Please design the lower skin of our small aircraft's centre wing panel: 280 mm chord, 990 mm span, 150 a year, flown in light rain. Datum: leading edge at mid-span, x aft, y right, z up from the chord line.

It is closed by an upper skin and carries these:
- spar cap 8 × 1.5, rear face at x = 89, underside at z = -5.6
- twist tube, 20 diameter, at x = 115, z = 7.5
- bolt bosses, 14 diameter, at x = 48 and 178, y = 0, each with two 14 × 4 feet centred 18 either side
- connector 18 × 10 at x = 67
- sensor box 56 × 114 at x = 46, y = -359
- air probe, 5 diameter, at y = -462, z = 1.8
- a rib in each end, from y = ±486 out to the end face

A boom socket 26 wide rises through the trailing edge from x = 216. The outer panels meet it at 12° dihedral. The top surface is 1.6 above the chord line at the trailing edge. Air load: 400 Pa. On landing, at 16 m/s, the pod's hatch is thrown open and stops against the underside near x = 70, y = 107; it offers the wind 0.06 m² and rises by about 0.12 m on its way.

Spar and tube take bending and twist, so in flight the skin only holds its shape against 400 Pa. Rigid polyurethane foam pressed in a two-part mould does that at 3.5 mm: over the 112 mm behind the tube the stress is about 0.3 MPa. Paint keeps the rain out.

The hatch asks more than the foam safely gives. Air at 16 m/s presses it up with 160 Pa × 0.06 m², about 10 N. On the bare skin it would touch 8 mm ahead of the spar land. Over the 70 mm between nose and land that is 10 × 62 × 8 / 70 = 71 N mm, and on the strip some 25 wide that shares it, 1.4 MPa: about all that light rigid foam bears. The blow of the opening hatch comes on top: 10 N over a rise of 0.12 m is 1.2 J, and if hatch and wing give by 10 mm, stopping it takes 120 N on average. That is work for the spar, not for foam. So an opening goes through the land under the spar cap, its middle at x = 85, y = 107. A plywood block 8 × 30, 5 thick, is glued into it against the cap and stands about 1 mm proud of the underside, so the hatch meets the block first and pushes on the spar; 120 N is 0.5 MPa on the wood, which is little.

The seam to the upper skin lies at z = 1.8. Carried to the trailing edge it would leave the upper skin nothing, since the surface there is only 1.6 high. So this skin takes the last 21 mm at full height, with a 3.2 mm edge.

Inside, a flat land 14 mm wide seats the spar cap and grooved ridges seat the tube, so both are placed by the moulding. Openings for bosses, feet, connector and plywood block have 0.1 mm of glue room a side. Between the front boss's hole and an opening of the connector's own length only 2.8 mm of foam would be left, less than the 3.2 mm that the moulds fill. So the connector's opening runs into the hole at its full width; glue fills the gap. The end faces lean 6°, half the dihedral, so that the panels meet flat.

The model, in FreeCAD:

```python
"""Centre lower skin."""

import math
import FreeCAD as App
import Part
from FreeCAD import Vector

SIDES = LEFT, RIGHT = -1, 1
FAR = 2000  # past everything
BOND = 0.1  # glue line
CHORD, HALF_CENTRE, DIHEDRAL = 280, 495, 12
FOIL_ABOVE, FOIL_BELOW = (0.19, 0.24, 0.17), (0.13, 0.04, 0.02)  # fullness at nose, middle and tail
TRAILING_EDGE = 3.2  # the thinnest that the moulds fill
SKIN = 3.5
SKIN_SPLIT = 1.8
SKIN_STRIP = 21
ROOM_NOSE = 7.5
ROOM_TAIL = 0.81
SPAR_X = 89
CAP_W = 8
SPAR_ROOT = (-5.6, 18.8)
TUBE_X = 115
TUBE_Z = 7.5
TUBE_LAND = 8
CENTRE_TUBE_D = 20
RIB_T, JOINT_GAP = 8, 0.15
WING_BOLTS = (48, 178)
BOSS_D = 14
FOOT_L, FOOT_Y, FOOT_Z = 14, (16, 20), (-11.5, -6.2)  # the feet beside the bosses: length, inner and outer side, underside in front and behind
WING_PLUG_X = 67
WING_PLUG = (18, 10)
STOP_Y = (92, 122)  # ends of the plywood block under the spar cap, which stops the open hatch
NOTCH_X, NOTCH_HALF = 215, 13.5  # the boom's socket rises through the trailing edge
COVER_AT = (46, -359)
COVER_SIZE = (56, 114)
PROBE_Y = -462
PROBE_D = 5


def block(x, y, z):
    """A box between pairs of limits."""
    (x0, x1), (y0, y1), (z0, z1) = sorted(x), sorted(y), sorted(z)
    return Part.makeBox(x1 - x0, y1 - y0, z1 - z0, Vector(x0, y0, z0))


def rod(d, a, b):
    """A cylinder from point a to point b."""
    run = Vector(*b) - Vector(*a)
    return Part.makeCylinder(d / 2, run.Length, Vector(*a), run)


def prism(corners, run):
    points = [Vector(*corner) for corner in corners]
    return Part.Face(Part.makePolygon(points + points[:1])).extrude(Vector(*run))


def both(half):
    return -half, half


def handed(shape, side):
    """The right-hand shape, or its mirror image for the left."""
    return shape if side == RIGHT else shape.mirror(Vector(0, 0, 0), Vector(0, 1, 0))


def foil_height(s, fullness):
    """One side of an aerofoil, at the fraction s of its chord."""
    nose, middle, tail = fullness
    return math.sqrt(s) * (CHORD * (1 - s) * (nose * (1 - s) ** 2 + 2 * middle * s * (1 - s) + tail * s * s) + TRAILING_EDGE / 2)


def clamped_spline(points, first, last):
    """A cubic spline with a knot at each point, one unit apart, and given derivatives at its ends."""
    n = len(points) - 1
    slopes = [first] + [Vector(0, 0, 0)] * (n - 1) + [last]
    for _ in range(40):  # each sweep cuts the error to about a quarter
        for k in range(1, n):
            slopes[k] = ((points[k + 1] - points[k - 1]) * 3 - slopes[k - 1] - slopes[k + 1]) * 0.25
    poles = [points[0], points[0] + first * (1 / 3)]
    for k in range(1, n):
        poles.append((points[k] + slopes[k] * (1 / 3)) * 2 - (points[k + 1] - slopes[k + 1] * (1 / 3)))
    poles += [points[n] - last * (1 / 3), points[n]]
    curve = Part.BSplineCurve()
    curve.buildFromPolesMultsKnots(poles, [4] + [1] * (n - 1) + [4], [float(k) for k in range(n + 1)], False, 3)
    return curve.toShape()


def foil(y):
    """An aerofoil across y."""
    curves = []
    for way, fullness in ((1, FOIL_ABOVE), (-1, FOIL_BELOW)):
        points = [Vector(CHORD * s, y, way * foil_height(s, fullness)) for s in [(k / 10) ** 2 for k in range(11)]]
        curves.append(clamped_spline(points, Vector(0, 0, points[1].z), (points[-1] - points[-2]) * 1.05))
    tail = Part.makeLine(Vector(CHORD, y, TRAILING_EDGE / 2), Vector(CHORD, y, -TRAILING_EDGE / 2))
    return Part.Wire([curves[0], tail, curves[1]])


def less(blank, hollows):
    piece = blank
    for hollow in hollows:
        piece = piece.cut(hollow)
    return piece


def room_foil(y):
    """The room between the skins, across y."""
    curves, ends = [], []
    first, last = ROOM_NOSE / CHORD, ROOM_TAIL
    for way, fullness in ((1, FOIL_ABOVE), (-1, FOIL_BELOW)):
        points = []
        for k in range(9):
            s = (math.sqrt(first) + (math.sqrt(last) - math.sqrt(first)) * k / 8) ** 2
            slope = (foil_height(s + 0.001, fullness) - foil_height(s, fullness)) / (0.001 * CHORD)
            points.append(Vector(CHORD * s, y, way * (foil_height(s, fullness) - SKIN * math.hypot(1, slope))))
        curve = Part.BSplineCurve()
        curve.interpolate(Points=points, Parameters=[float(k) for k in range(9)])
        curves.append(curve.toShape())
        ends.append((points[0], points[-1]))
    return Part.Wire([curves[0], Part.makeLine(ends[0][1], ends[1][1]), curves[1], Part.makeLine(ends[1][0], ends[0][0])])


def centre_body():
    return Part.Face(foil(-HALF_CENTRE - 4)).extrude(Vector(0, 2 * HALF_CENTRE + 8, 0))


def mitre(side):
    """All outboard of the wing joint on one side; the joint's face halves the dihedral."""
    beyond = block(both(FAR), (-side * JOINT_GAP, side * 60), both(60))
    return beyond.rotated(Vector(0, 0, 0), Vector(1, 0, 0), side * DIHEDRAL / 2).translated(Vector(0, side * HALF_CENTRE, 0))


def outline_at(centre, size, z, radius=4):
    """An upright prism with round corners."""
    (x, y), (length, width) = centre, size
    piece = block((x - length / 2, x + length / 2), (y - width / 2, y + width / 2), z)
    return piece.makeFillet(radius, [e for e in piece.Edges if e.BoundBox.ZLength > 1])


def tube_lands(d, y0, y1):
    """The drafted ridges of both skins that a torsion tube lies in, between two stations."""
    edge = math.sqrt(d ** 2 - (TUBE_LAND - 2) ** 2) / 2
    ridges = [prism([(TUBE_X + side * (TUBE_LAND / 2 + 0.2 * h), y0, TUBE_Z + way * (edge + h)) for side, h in ((-1, 0), (1, 0), (1, 8), (-1, 8))], (0, y1 - y0, 0)) for way in (-1, 1)]
    tube = rod(d + BOND, (TUBE_X, 2 * y0 - y1, TUBE_Z), (TUBE_X, 2 * y1 - y0, TUBE_Z))
    return [ridge.cut(tube) for ridge in ridges]


def wing_feet(k, grow=0, high=6):
    """The two feet beside the front (0) or rear (1) bolt boss."""
    x = WING_BOLTS[k]
    return [block((x - FOOT_L / 2 - grow, x + FOOT_L / 2 + grow), (side * (FOOT_Y[0] - grow), side * (FOOT_Y[1] + grow)), (FOOT_Z[k], FOOT_Z[k] + high)) for side in SIDES]


def centre_skin():
    """The blank of the lower centre skin, and the hollows that the mould's core leaves in it."""
    lid = block((-FAR, CHORD - SKIN_STRIP), both(FAR), (SKIN_SPLIT, FAR))
    joints = [mitre(side) for side in SIDES]
    blank = less(centre_body().cut(lid), joints)
    room = Part.Face(room_foil(-HALF_CENTRE - 8)).extrude(Vector(0, 2 * HALF_CENTRE + 16, 0))
    land = (SPAR_X - CAP_W - 3, SPAR_X + 3), both(HALF_CENTRE - RIB_T - 1)
    ridges = tube_lands(CENTRE_TUBE_D, FOOT_Y[1] + 2, HALF_CENTRE - RIB_T - 2)
    room = less(room, [block(*land, (SPAR_ROOT[1], 40)), block(*land, (-40, SPAR_ROOT[0])), *(handed(ridge, side) for ridge in ridges for side in SIDES)])
    z = (-15, 3)
    hollows = [room, block((NOTCH_X, CHORD + 5), both(NOTCH_HALF), (-15, 30)), *(rod(BOSS_D + 0.2, (x, 0, z[0]), (x, 0, z[1])) for x in WING_BOLTS)]
    hollows.append(rod(PROBE_D + 0.1, (-5, PROBE_Y, SKIN_SPLIT), (ROOM_NOSE + 4, PROBE_Y, SKIN_SPLIT)))
    front, rear = WING_BOLTS[0], WING_PLUG_X + WING_PLUG[0] / 2 + BOND  # the connector's opening runs into the front boss's hole
    hollows.append(outline_at(((front + rear) / 2, 0), (rear - front, WING_PLUG[1] + 2 * BOND), z, 1))
    hollows += [foot.translated(Vector(0, 0, -2)) for k in (0, 1) for foot in wing_feet(k, BOND, 10)]
    hollows.append(outline_at(COVER_AT, [s + 0.4 for s in COVER_SIZE], z))
    hollows.append(block((SPAR_X - CAP_W - BOND, SPAR_X + BOND), (STOP_Y[0] - BOND, STOP_Y[1] + BOND), z))
    return blank, hollows


result = less(*centre_skin())
Part.show(result)
```
